Each transformer needs a marking that shows its core size and turns ratio, readable from above once it is on the board. It goes on the top of the core, over a wrap of polyester tape. That surface is 43.4 mm long and 15 mm wide; the tape rounds off at both ends, so only 42 mm of the length is flat.

The surface reaches about 90 °C in the fan's draught, with dust and some damp. The marking goes on last, after varnish and baking, and must not lift at its edges. There are 5 mm of free height above. We make 100,000 transformers a year.

Polyester film with its own adhesive stands 90 °C and damp, bonds to the polyester tape beneath and takes print. It is cut on a steel-rule die, which suits a plain outline at this volume.

At 40 by 12 mm it stays 1 mm inside the flat length at each end and 1.5 mm inside each long edge. A label placed slightly off by hand therefore still lies flat and does not bend over the rounded ends, where it would start to peel. Corners have a 0.5 mm radius, as sharp ones lift first. The film is 0.1 mm thick, so it adds almost nothing to the height.

CAD program (build123d, mm):

```python
"""Label."""

from build123d import *

LABEL_L, LABEL_W, LABEL_T, LABEL_CORNER = 40, 12, 0.1, 0.5

with BuildPart() as label:
    with BuildSketch():
        RectangleRounded(LABEL_L, LABEL_W, LABEL_CORNER)
    extrude(amount=LABEL_T)

result = label.part
```
